Design the 50 L tank of a spraying drone, 50 a year, for farm chemicals and full sun. Measure from the aircraft's middle at ground level, with z up. Two rails along y, at x = ±120, have their tops at z = 538; 12 mm mounting bosses at y = ±160 go between them and the tank. Rubber bearers of the same height, 16 mm wide, lie on the rails between the bosses and carry the tank's floor. Above lies a battery bay 234 mm wide across y, with its underside at z = 764.5 and its lower edges rounded to 11.5 mm, and the pack slides out along x. The 30 mm legs at x = ±170 lean inward, with their axes at y = ±222 at z = 730 and ±191 at z = 812. A fuel tank begins at y = 195. The filler neck has a 132 mm spigot and stands at (0, -490, 790), tilted 14 degrees outward. The outlet, with a 23.6 mm spigot, goes at the lowest point. Little may stay behind at 10 degrees of tilt.

The tank needs a deep hollow shape with a channel on top, in small numbers. Rotational moulding in HDPE gives that from a simple mould, and HDPE resists the spray and can be welded to its fittings. It must be a natural, UV-stabilised grade: plain HDPE turns brittle in full sun, and the level has to show through the wall. The wall is 3.2 mm.

The main body is 670 x 370 mm. Its straight middle alone holds 670 x 370 x 135 mm, or 33 L. The upper sides lean in with the legs, and a channel with its floor at z = 760 takes the battery bay. Rotational moulding holds about 1%, or 2 mm over the 210 mm from shelf to channel, and the sun's heat adds 1 mm. A channel only 0.5 mm clear of the bay could therefore press on it, so this one clears it by 4.5 mm below and 4 mm at each side. A snout 292 mm wide passes between the legs and carries the filler out to the side. With it the tank holds about 63 L to the brim, 13 L more than the aircraft is meant to lift. A 50 L line at z = 731 therefore shows where to stop while the aircraft stands level: below it the body holds about 42 L and the snout 8 L. It is a rib on both sides of the snout, only 1 mm high, so that the tank's shrinkage frees it from the mould.

Two flat shelves at z = 550 take the bosses and the bearers. From there the floor falls to a 70 mm sump at z = 522, with a 24 mm outlet hole. Beyond the shelves the floor slopes by only 9 degrees, so about 0.7 L stays at 10 degrees of tilt along x. The filler hole is 133 mm, and outer edges are rounded to 12 mm.

The part in CadQuery (millimetres):

```python
"""Spray tank."""

import math
import cadquery as cq

RAIL_X = 120
TANK_Z = 580
TANK_WALL = 3.2
TANK_ROUND = 12
TANK_BLEND = 6
SHELF_Z, SHELF_W, GUTTER_Z, SUMP_Z, SUMP_HALF = 550, 40, 538, 522, 35  # the floor falls from all sides, over two shelves on the rails, to a sump in the middle
TANK_SECTION = [(side * y, z) for side in (1, -1) for y, z in [(SUMP_HALF, SUMP_Z), (185, GUTTER_Z), (185, 730), (156, 812), (127, 812), (121, 760)][::side]]  # a channel for the battery, at least 4 mm clear of its bay
TANK_SIDE = [(side * x, z) for side in (1, -1)
             for x, z in [(SUMP_HALF, SUMP_Z), (RAIL_X - SHELF_W / 2, SHELF_Z), (RAIL_X + SHELF_W / 2, SHELF_Z), (335, TANK_Z), (335, 715), (305, 790), (185, 822)][::side]]
NECK_TILT = 14
NECK_AT = (0, -490, 790)
NECK_D = 150
NECK_WALL = 12
OUTLET_D = 24
FULL_Z, FULL_Y, FULL_D, FULL_H = 731, (-250, -305), 3, 1  # the 50 L line, a rib on both sides of the snout


def outline(points, inset=0):
    twice_area = sum(a[0] * b[1] - a[1] * b[0] for a, b in zip(points, points[1:] + points[:1]))
    corners = points if twice_area > 0 else points[::-1]
    wire = cq.Wire.makePolygon([cq.Vector(x, y, 0) for x, y in corners], close=True)
    if inset:
        wire = wire.offset2D(-inset, "intersection")[0]
    return cq.Sketch().face(wire)


def prism(sketch, plane):
    """A sketch on "YZ", "XZ" or "XY", drawn out far to both sides."""
    return cq.Workplane(plane).workplane(offset=-1000).placeSketch(sketch).extrude(2000)


NECK = cq.Plane(NECK_AT, (1, 0, 0), (0, -math.sin(math.radians(NECK_TILT)), math.cos(math.radians(NECK_TILT))))
NECK_TOP = lambda y: (y, NECK_AT[2] + (y - NECK_AT[1]) * math.tan(math.radians(NECK_TILT)))
SNOUT_SIDE = [(-140, TANK_Z - 10), (-292, TANK_Z + 2), (-392, 688), (-586, 738), NECK_TOP(-586), NECK_TOP(-388), (-140, NECK_TOP(-388)[1])]  # y, z
SNOUT_PLAN = [(-146, -100), (146, -100), (146, -312), (104, -535), (55, -600), (-55, -600), (-104, -535), (-146, -312)]


def lobe(along_x, other, plane, inset):
    """What a sketch along x and another along y or z have in common, with round edges."""
    common = prism(along_x, "YZ").intersect(prism(other, plane))
    faces = common.faces().vals()

    def sharp(edge):
        middle = edge.positionAt(0.5)
        first, second = (face.normalAt(middle) for face in faces if any(edge.isSame(e) for e in face.Edges()))
        return math.degrees(first.getAngle(second)) > 1

    return common.edges().filter(sharp).fillet(TANK_ROUND - inset)


def neck_seat(neck_d):
    return neck_d - 2 * NECK_WALL + 7


def spray_tank_form(inset):
    section = outline(TANK_SECTION, inset).vertices(">>Y[-2]").fillet(TANK_ROUND + inset).reset()
    shelf_corners = cq.selectors.BoxSelector((-RAIL_X, SHELF_Z - 1, -1), (RAIL_X, SHELF_Z + inset + 1, 1))
    side = outline(TANK_SIDE, inset).vertices(shelf_corners).fillet(TANK_ROUND + inset).reset()
    body = lobe(section, side, "XZ", inset)
    snout = lobe(outline(SNOUT_SIDE, inset), outline(SNOUT_PLAN, inset), "XY", inset)
    own_edges = cq.Compound.makeCompound(body.edges().vals() + snout.edges().vals())

    def joint(edge):
        """Whether an edge is where the snout meets the body."""
        return cq.Vertex.makeVertex(*edge.positionAt(0.5).toTuple()).distance(own_edges) > 1e-3

    return body.union(snout).edges().filter(joint).fillet(TANK_BLEND + inset)


tank = spray_tank_form(0).cut(spray_tank_form(TANK_WALL))
tank = tank.cut(cq.Workplane(NECK).workplane(offset=-10).circle(neck_seat(NECK_D) / 2).extrude(11))
tank = tank.cut(cq.Workplane("XY", origin=(0, 0, SUMP_Z - 1)).circle(OUTLET_D / 2).extrude(11))
rib_x = SNOUT_PLAN[1][0] + FULL_H - FULL_D / 2  # its inner side stays within the wall
tank = tank.union(
    cq.Workplane("XZ", origin=(0, FULL_Y[0], FULL_Z))
    .pushPoints([(-rib_x, 0), (rib_x, 0)])
    .circle(FULL_D / 2)
    .extrude(FULL_Y[0] - FULL_Y[1])
)

result = tank
```
